Where a robot's rear deck meets its sloping hood there is an open joint across the hull. Something must bridge it from below and back up the seal.

Take as datum the line where the two top faces would meet, x forward. The deck is level and starts at x 3; the hood falls away rearward at 45° from x 0. Both are 3 mm aluminium sheet. A 2 mm rubber gasket runs under both and must end up squeezed to 1.6 mm. The deck has 4.5 mm holes at x 14, at the middle and 140 mm to either side. The hull's sides are 355 mm apart inside, and its deck rails begin at x 23.

The hood comes off for service while the deck stays. Rain runs over the joint, and hands lean on it. We build 25 robots a year.

The seal works only if it has a firm bed under both sheets, at the same depth. So the bridge is a single strip with one 45° bend, its upper face 3 + 1.6 = 4.6 mm below the outside of deck and hood.

It is 3 mm 5052 aluminium, cut by laser and bent once over a 4 mm inside radius. The level leg is 21 mm long and ends where the deck rails begin. It has three 4.5 mm holes under the deck's own, so screws and lock nuts hang the strap from the deck, and the hood lifts away freely. The sloping leg gives the hood a 20 mm lap.

At 353 mm wide it has 1 mm to spare at each side, so it goes in with the deck.

The model, in FreeCAD:

```python
"""Hood strap, drawn in its place on the robot: x forward from the drive axle, z up from the floor.

The brief's datum line lies at x = -15, z = 372.
"""

import math
import FreeCAD as App
import Part
from FreeCAD import Vector

HULL_HALF = 180
SIDE_T = 2.5
INSIDE_HALF = HULL_HALF - SIDE_T
DECK_Z, DECK_T = 372, 3
DECK_UNDER = DECK_Z - DECK_T
RAIL_FROM = 8
GASKET_T, GASKET_SQUEEZE = 2, 0.4  # under every seam of decks and hood, against rain and splashes; the hull does not wade
RAIL_TOP = DECK_UNDER - GASKET_T + GASKET_SQUEEZE
HOOD_X = -15
HOOD_SLOPE = 45
STRAP_T, STRAP_R, STRAP_LAP = 3, 4, 20  # the hood laps on a strap of the rear deck
STRAP_SCREWS = [(-1, y) for y in (-140, 0, 140)]
CLEAR = {3: 3.4, 4: 4.5, 5: 5.5, 6: 6.6, 8: 9, 10: 11}


def polar(r, angle, about=(0, 0)):
    return (about[0] + r * math.cos(math.radians(angle)), about[1] + r * math.sin(math.radians(angle)))


def under_hood_seam(depth):
    corner = (HOOD_X + depth * math.tan(math.radians(HOOD_SLOPE / 2)), DECK_Z - depth)
    return [(RAIL_FROM, corner[1]), corner, polar(STRAP_LAP, 180 + HOOD_SLOPE, corner)]


STRAP_LINE = under_hood_seam(DECK_Z - RAIL_TOP)
line = STRAP_LINE
t = STRAP_T
r = STRAP_R
half = INSIDE_HALF - 1

# section of the bent sheet, its outside along the line
front, corner, end = line
bend = (corner[0] + (r + t) * math.tan(math.radians(HOOD_SLOPE / 2)), corner[1] - r - t)
angles = (90, 90 + HOOD_SLOPE / 2, 90 + HOOD_SLOPE)
outer = [Vector(x, -half, z) for x, z in (polar(r + t, a, bend) for a in angles)]
inner = [Vector(x, -half, z) for x, z in (polar(r, a, bend) for a in angles)]
front_top = Vector(front[0], -half, front[1])
front_under = Vector(front[0], -half, front[1] - t)
end_top = Vector(end[0], -half, end[1])
under = polar(t, HOOD_SLOPE - 90, end)
end_under = Vector(under[0], -half, under[1])

section = Part.Wire([
    Part.LineSegment(front_top, outer[0]).toShape(),
    Part.Arc(*outer).toShape(),
    Part.LineSegment(outer[2], end_top).toShape(),
    Part.LineSegment(end_top, end_under).toShape(),
    Part.LineSegment(end_under, inner[2]).toShape(),
    Part.Arc(*inner[::-1]).toShape(),
    Part.LineSegment(inner[0], front_under).toShape(),
    Part.LineSegment(front_under, front_top).toShape(),
])
strip = Part.Face(section).extrude(Vector(0, 2 * half, 0))

for x, y in STRAP_SCREWS:
    strip = strip.cut(Part.makeCylinder(CLEAR[4] / 2, t, Vector(x, y, line[0][1] - t)))

result = strip
Part.show(result)
```
